This bevel wheel turns the drive of a lathe tool holder from an upright pinion on to the axis about which the head swings. Distances in mm along the wheel's axis, from the pinion's axis.
- Pinion: 15 teeth, module 1.75, 8 wide, 24° pressure angle, 20° right-hand spiral, at 90°. The wheel has 25 teeth; backlash 0.08.
- Shaft: diameter 14 with two flats 11 apart. The shim on its shoulder ends at 4.2; the shaft ends at 15.9 and has an M5 thread there.
- Ball bearing 20 x 42 x 8, from 15.7 to 23.7, supports the wheel and takes thrust.
- Room: a 45 bore, closed by a cover at 24.
- Load: 18 Nm at up to 5,000 rpm, which puts 980 N on the teeth.
- Grease lubrication.
- The maker needs 300 a year and has no bevel-gear cutting machine.

The room decides the outside of this wheel. Full teeth would measure 45.3 mm over the tips and foul the 45 mm bore, so I blunt them to 44.3 mm.

The bearing sits on the wheel's own hub, 0.5 mm behind the back of the teeth, where it takes their force with little overhang. A 26 mm shoulder bears on its inner ring only.

A screw in the shaft's end clamps the wheel on to the shim. Its washer rests on a floor 0.5 mm beyond the shaft, so the wheel is gripped and not the shaft. The recess is 15.5 mm wide and 7.1 mm deep. It hides a 2 mm washer and a 5 mm screw head inside the hub, clear of the cover, and leaves 2.25 mm of wall under the bearing.

The torque leaves through two flats in the bore, cut by wire after hardening. The blank is turned from 16MnCr5, its teeth are milled on five axes and case hardened, and wheel and pinion are lapped as a pair.

CAD program (CadQuery, mm):

```python
"""Crown wheel."""

from math import acos, asin, atan2, cos, degrees, hypot, log, pi, radians, sin, tan
import cadquery as cq

TIGHT = 0.01
GAP = 0.2  # the hub stops this far short of the bearing's far face
EDGE = 0.5
FACE = 86
SPUR_MODULE = 1.25
INPUT_TEETH = 40
OFFSET_TEETH = 24
OFFSET = SPUR_MODULE * (INPUT_TEETH + OFFSET_TEETH) / 2
CROWN = (1.75, 25, 15, 8)
BEVEL_PRESSURE = 24
SPIRAL = 20
ADDENDUM = 0.85
DEDENDUM = 1.15
BACKLASH = 0.08
CROWN_SEAT = (14, 11)
B6803 = (17, 26, 5)
B16004 = (20, 42, 8)
NK1816 = (18, 26, 16, 2.5)
INNER_BRG = 21.5
OUTER_BRG = 55.7
SHIM = 0.5
COUPLING_TOP = FACE + 59
WASHER_ROOM = 15.5
WAVE_ROOM = 1.2
CROWN_FLOOR = 56.4
CROWN_SHOULDER = 26


def solid(outline):
    points = [(0, outline[0][1]), *[(d / 2, z) for d, z in outline], (0, outline[-1][1])]
    return cq.Workplane("XZ").polyline(points).close().revolve()


def flatted_bore(seat):
    hole = cq.Sketch().circle(seat[0] / 2).rect(seat[1], seat[0], mode="i")
    return cq.Workplane("XY").placeSketch(hole).extrude(COUPLING_TOP)


def bevel_blank(module, teeth, mate, face):
    """Toe, the land that blunts the tip, and heel of a bevel gear whose apex is the origin."""
    cone, toe = atan2(teeth, mate), 1 - 2 * face / (module * hypot(teeth, mate))
    (d, z), heel = [(module * (teeth + 2 * h * cos(cone)), module * (mate / 2 - h * sin(cone))) for h in (ADDENDUM, -1.4)]
    land = d - 2 * EDGE
    return [(round(d, 1), round(z, 1)) for d, z in [(d * toe, z * toe), (land, z * land / d), (land, z + EDGE * tan(cone)), heel]]


def bevel_gaps(gear, hand):
    """Spherical involute gaps along a spiral; hand is 1 or -1."""
    module, teeth, mate, _ = gear
    cone, length = atan2(teeth, mate), module * hypot(teeth, mate) / 2
    base = asin(sin(cone) * cos(radians(BEVEL_PRESSURE)))

    def involute(c):
        return acos(min(1, cos(c) / cos(base))) / sin(base) - acos(min(1, tan(base) / tan(c)))

    def flank(height, side):
        c = cone + height * module / length
        a = side * ((pi + BACKLASH / module) / 2 / teeth + involute(c) - involute(cone))
        ray = cq.Vector(sin(c) * sin(a), sin(c) * cos(a), cos(c))
        return ray * (length / ray.dot(cq.Vector(0, sin(cone), cos(cone))))

    left, right = [[flank(-0.9 + 0.4 * k, side) for k in range(6)] for side in (-1, 1)]
    heel = cq.Wire.assembleEdges([
        cq.Edge.makeSpline(left),
        cq.Edge.makeLine(left[-1], right[-1]),
        cq.Edge.makeSpline(right),
        cq.Edge.makeThreePointArc(left[0], flank(-DEDENDUM, 0), right[0]),
    ])
    twist = hand * degrees(tan(radians(SPIRAL)) / sin(cone))
    gap = cq.Solid.makeLoft([
        heel.scale(k).rotate(cq.Vector(0, 0, 0), cq.Vector(0, 0, 1), twist * log(k)) for k in (0.5, 0.7, 0.9, 1.1)
    ])
    return cq.Workplane("XY").polarArray(0, 0, 360, teeth).eachpoint(lambda loc: gap.moved(loc))


def shaft_end(d, z):
    return [(d, z - EDGE), (d - 2 * EDGE, z)]


WAVE_Y = INNER_BRG + NK1816[2]
TRUNNION_END = WAVE_Y + WAVE_ROOM + B6803[2]
CROWN_BLANK, CROWN_FROM, CROWN_BRG = bevel_blank(*CROWN), TRUNNION_END + SHIM - OFFSET, OUTER_BRG - OFFSET
CROWN_WHEEL = [(B16004[0], CROWN_FROM), (B16004[0], CROWN_BLANK[0][1]), *CROWN_BLANK, (CROWN_SHOULDER, CROWN_BLANK[-1][1]),
               (CROWN_SHOULDER, CROWN_BRG), (B16004[0] + TIGHT, CROWN_BRG), *shaft_end(B16004[0] + TIGHT, CROWN_BRG + B16004[2] - GAP)]

washer_bore = cq.Workplane("XY", origin=(0, 0, CROWN_FLOOR - OFFSET)).circle(WASHER_ROOM / 2).extrude(B16004[2])

wheel = (
    solid(CROWN_WHEEL)
    .cut(washer_bore)
    .cut(flatted_bore(CROWN_SEAT))
    .cut(bevel_gaps(CROWN, -1))
)

result = wheel
```
